- Collects dirt in a robot vacuum; lifted out by hand, or emptied by a dock through its floor. 350 ml wanted.
- Datum: robot's centre on the floor; y forward.
- Well: x ±85, y -66.5 to -12.5, floor at z 19. Guide ribs on its sides and front come in to x ±83.15 and y -14.45 at the floor, and lean back with the bin's draft. The lid's plate lies at z 74.
- Air in: front, 56 mm wide, centred at z 40. Round it a rubber bellows presses on the bin's front wall, in a ring of about 79 x 38 mm. Air out: rear, 66 x 22 mm at z 40, against a foam gasket.
- Filter: 124 x 9 x 44 mm, upright before the outlet, with a gasket that leaves 2.3 mm behind it.
- Lid: finger pocket 56 x 29 x 13 mm deep; square barbs 8 mm wide at x ±70, z 62, front and rear, freed by a pinch.
- Emptying port: 30 x 16 mm in the robot's belly, at x -34, y -26. Above it, a silicone flap 29 x 23 x 1.5 mm with three studs closes the bin's floor.
- 200,000 a year.

A light box with openings on four sides suits an ABS moulding with 1.6 mm walls. It is frosted, so the level shows.

The outside is 179 x 50.7 x 55 mm, drafted to slip into the well. Two slides form the inlet, the outlet and the four windows that the lid's barbs catch in.

Two channels inside hold the filter upright in front of the outlet. The floor is raised by 1.5 mm over the port, so the flap lies in a recess flush with the underside. Its hole, 25 x 12 mm, is smaller than the flap, which presses on its edge from below. Three small holes take the studs.

The room inside is about 175 x 47 x 53 mm = 436 ml. The lid's pocket takes 21 ml and the filter with its gap 62. About 353 ml are left for dirt, where 350 are wanted. A bin of 167 mm, the widest that a well of x ±85 takes, would hold only about 320.

So the bin's neighbours have to grow with it, by 6 mm on each side. The chassis's designer is asked for a well of x ±91, with its side ribs at x ±89.15 at the floor; its walls then clear the mop motors by 1.2 mm. The upper shell's designer is asked for an opening of 183 mm instead of 171, and the lid's designer for a lid of 179 mm, with its barbs where they are. The leads of the fan, the pump and the right mop motor run along the well's right wall, and their designer is asked to move them outward by 6 mm.

The part in CadQuery (millimetres):

```python
"""Bin."""

import cadquery as cq

DRAFT = 0.6  # degrees
FLOOR_TOP = 19
BIN_X, BIN_Y, BIN_TOP, BIN_WALL = 89.5, (-64.7, -14), 74, 1.6  # wide enough for 350 ml of dirt
BIN_INLET_Z, BIN_INLET_SIZE = 40, (56, 18)
OUTLET_Z, OUTLET_SIZE = 40, (66, 22)
PORT = (-34, -26)
FLAP_SIZE = (29, 23, 3)
FLAP_T = 1.5
FLAP_HOLE = (25, 12, 2)
FLAP_STUDS = [(x, -11.5) for x in (-9, 0, 9)]
FILTER_SIZE = (124, 9, 44)


def tile(wide, long, r):
    return cq.Sketch().rect(wide, long).vertices().fillet(r)


def flap_outline(by=0):
    """The leaf, and behind it the strip with the studs."""
    wide, long, r = FLAP_SIZE
    return tile(wide + 2 * by, long + 2 * by, r + by)


FLAP_CENTRE = (PORT[0], PORT[1] + FLAP_HOLE[1] / 2 + 2 - FLAP_SIZE[1] / 2)

BIN_CATCH_X, BIN_CATCH_Z = 70, BIN_TOP - 12


def bin_outline(inset):
    return tile(2 * (BIN_X - inset), BIN_Y[1] - BIN_Y[0] - 2 * inset, max(5 - inset, 1))


FILTER_Y = BIN_Y[0] + BIN_WALL + 2.85


def make_channel(floor):
    """The channel for the filter at +x, narrowing upward."""
    x, front = FILTER_SIZE[0] / 2 + 0.2, FILTER_Y + FILTER_SIZE[1] + 0.05
    back = BIN_Y[0] + 1.3
    leg = (
        cq.Workplane("XY", origin=(x + 0.95, (back + front + 1.9) / 2, floor))
        .rect(1.9, front + 1.9 - back)
        .extrude(40, taper=DRAFT)
    )
    lip = (
        cq.Workplane("XY", origin=(x - 1.05, front + 0.95, floor))
        .rect(5.9, 1.9)
        .extrude(40, taper=DRAFT)
    )
    return leg.union(lip)


def make_bin():
    floor = FLOOR_TOP + BIN_WALL
    top = cq.Workplane("XY", origin=(0, sum(BIN_Y) / 2, BIN_TOP))
    box = top.placeSketch(bin_outline(0)).extrude(FLOOR_TOP - BIN_TOP, taper=DRAFT)
    box = box.cut(top.placeSketch(bin_outline(BIN_WALL)).extrude(floor - BIN_TOP, taper=DRAFT))

    # channels for the filter
    channel = make_channel(floor)
    box = box.union(channel).union(channel.mirror("YZ"))

    # recess for the flap
    box = box.union(
        cq.Workplane("XY", origin=(*FLAP_CENTRE, floor))
        .placeSketch(flap_outline(BIN_WALL + 0.3))
        .extrude(FLAP_T)
    )
    box = box.cut(
        cq.Workplane("XY", origin=(*FLAP_CENTRE, FLOOR_TOP))
        .placeSketch(flap_outline(0.3))
        .extrude(FLAP_T)
    )
    port = cq.Workplane("XY", origin=(*PORT, FLOOR_TOP))
    box = box.cut(port.placeSketch(tile(*FLAP_HOLE)).extrude(BIN_WALL + FLAP_T))
    box = box.cut(port.pushPoints(FLAP_STUDS).circle(2.6 / 2).extrude(BIN_WALL + FLAP_T))

    # inlet, outlet and catch windows
    for y, way, z, size in (
        (BIN_Y[1], -1, BIN_INLET_Z, BIN_INLET_SIZE),
        (BIN_Y[0], 1, OUTLET_Z, OUTLET_SIZE),
    ):
        opening = (
            cq.Workplane("XZ", origin=(0, y - way, z))
            .placeSketch(tile(*size, 3))
            .extrude(-4 * way)
        )
        windows = (
            cq.Workplane("XZ", origin=(0, y - way, BIN_CATCH_Z - 0.85))
            .pushPoints([(BIN_CATCH_X, 0), (-BIN_CATCH_X, 0)])
            .rect(8.4, 3.1)
            .extrude(-4 * way)
        )
        box = box.cut(opening).cut(windows)
    return box


result = make_bin()
```
